This conductor carries the positive supply on a 24 x 56 mm ceramic substrate in a 1200 V power module. Take the ceramic's centre as datum, x across and y along it.

Two chips are soldered on by their backs: an IGBT, 12 x 12 mm, centred at (4.5, -15.5), and a diode, 8 x 9 mm, at (-6.5, -15.5). A terminal's foot, 6 mm wide, is soldered at x = 7.7 from y = -3.1 to 2.4 and brings in 150 A.

Other conductors at other potentials lie at y below -23; in the strip from y = -8 to -5 for x up to 5; at x up to 3.35 between y = -4 and 5; and everywhere above y = 5. Silicone gel will fill the gaps. The conductor is brazed to the ceramic, which cools it. There is no etching line. Yearly need: 300,000.

The chips set one end and the foot the other, so the island is a chip pad and a foot pad joined by a neck. I blank it from 0.3 mm oxygen-free copper foil, which brazes cleanly and needs no etching.

The chip pad is 22 x 13 mm, which leaves 0.5 mm round the IGBT and 1 mm between the chips. The foot pad is 6.65 x 8 mm. Around the whole outline I keep 1 mm to the neighbouring copper and to the ceramic's edge, enough for gel to fill and for a loose foil to be placed in a nest.

The neck runs up the side, past the end of the neighbouring strip, and is 5 mm wide. Its 1.5 mm² carries 150 A at 100 A/mm². In free air it would overheat, but over 5 mm of length it makes less than 2 W, which goes straight down into the ceramic. Corners are rounded to 0.4 mm for the punch.

The model, in OpenSCAD:

```openscad
// Plus island.

$fn = 96;

FOOT_X = 7.7;
CERAMIC_L = 24;
FOIL_T = 0.3;
FOIL_R = 0.4;
GAP = 1;
PAD_IN = 9;
PAD_OUT = 22;
NECK_W = 5;
LAND_W = 3;
FOIL_L = CERAMIC_L - 2 * GAP;
LAND_OUT = PAD_IN - GAP;
LAND_IN = LAND_OUT - LAND_W;
SIDE_X = FOIL_L / 2;
NECK_X = FOIL_L / 2 - NECK_W;
// inner corner of the foot's pad
SOLE_X = (FOOT_X + GAP) / 2;
SOLE_Y = LAND_IN - GAP;
PLUS = [
    [-SIDE_X, -PAD_OUT], [SIDE_X, -PAD_OUT], [SIDE_X, SOLE_Y], [SOLE_X, SOLE_Y], [SOLE_X, -SOLE_Y],
    [NECK_X, -SOLE_Y], [NECK_X, -PAD_IN], [-SIDE_X, -PAD_IN]
];

// Rounds outer and inner corners alike
module fillet(r) {
    offset(r = r) offset(r = -2 * r) offset(delta = r) children();
}

module foil() {
    linear_extrude(height = FOIL_T)
        fillet(FOIL_R)
            polygon(PLUS);
}

foil();
```
